- Pivot for the finger joints of a hand prosthesis: a fork turns with it about a tongue.
- Fork: two cheeks, each 1.5 mm thick, with outer faces 13.2 mm apart and 5.00 mm bores.
- Tongue: 10 mm wide, between the cheeks, with a bore of about 5 mm in which the pivot turns.
- Inside the tongue, a spring coil round the pivot closes to 5.1 mm inside diameter.
- An M3 screw comes from the far side. It is 8 mm long under its head, plain and 2.96 mm thick for the first 2.6 mm, and mustn't squeeze the fork.
- The near cheek's round face, 12.4 mm across, is to be covered.
- Worst force on the joint: 7.9 kN, half at each side of the tongue.
- Sweat, washing, 250,000 grips; replaced with hand tools.
- 3,000 a year.

Half of 7.9 kN shears the barrel at each side of the tongue. The weaker place is the screw's end, where a 3 mm hole leaves 12.3 mm²: 320 MPa. Stainless 420, hardened, takes about 780 MPa in shear and wears well in a wet joint. The barrel is turned, hardened and ground.

It is 4.96 mm in diameter, free in the tongue and inside the closed spring. Under the cap, a collar 1.4 mm long and 5.015 mm across is pressed into the near cheek, so the barrel can't spin while the screw is turned.

The barrel is 13.5 mm long, 0.3 mm more than the fork. Its lead-in therefore stands outside the far cheek, which bears over its whole width, and the screw tightens on the barrel's end instead of the fork. The first 2.6 mm of the hole is bored plain, 3 mm wide, since the plain part of the screw can't enter a thread; from there the M3 thread runs to 9 mm deep for the 8 mm screw. A 12 mm cap, 1 mm thick, covers the near cheek but for a 0.2 mm rim.

The part in CadQuery (millimetres):

```python
"""Joint barrel."""

import cadquery as cq

CAP_D, CAP_T, CAP_EDGE, CAP_SEAT = 12, 1, 0.4, 6.6
BARREL_D, BARREL_PLAY, BARREL_LEAD = 5, 0.04, 0.3
BARREL_LENGTH = 2 * CAP_SEAT + BARREL_LEAD  # the lead-in stands outside the cheek, which bears over its whole width; the screw tightens on the barrel's end and leaves the fork free
COLLAR_TIGHT, COLLAR_LENGTH = 0.015, 1.4  # the collar under the barrel's cap is pressed into its cheek, so that it can't turn
BARREL_THREAD, BARREL_CORE, BARREL_TAP, BARREL_DRILL = 3, 2.5, 9, 10.5  # M3


def cap_profile():
    return [(CAP_D / 2, 0), (CAP_D / 2, CAP_T - CAP_EDGE), (CAP_D / 2 - CAP_EDGE, CAP_T), (0, CAP_T)]


def barrel_profile():
    """The barrel's outside, from its open end to its cap."""
    radius, collar = (BARREL_D - BARREL_PLAY) / 2, (BARREL_D + COLLAR_TIGHT) / 2
    return [(radius - BARREL_LEAD, -BARREL_LENGTH), (radius, BARREL_LEAD - BARREL_LENGTH), (radius, -COLLAR_LENGTH), (collar, 0.2 - COLLAR_LENGTH), (collar, 0)]


length = BARREL_LENGTH
barrel_nut = (
    cq.Workplane("XZ")
    .polyline([
        *cap_profile(),
        (0, BARREL_DRILL - length + 0.3 * BARREL_CORE),
        (BARREL_CORE / 2, BARREL_DRILL - length),
        (BARREL_CORE / 2, BARREL_TAP - length),
        (BARREL_THREAD / 2, BARREL_TAP - length),
        (BARREL_THREAD / 2, -length),
        *barrel_profile(),
    ])
    .close()
    .revolve(360, (0, 0, 0), (0, 1, 0))
)

result = barrel_nut
```
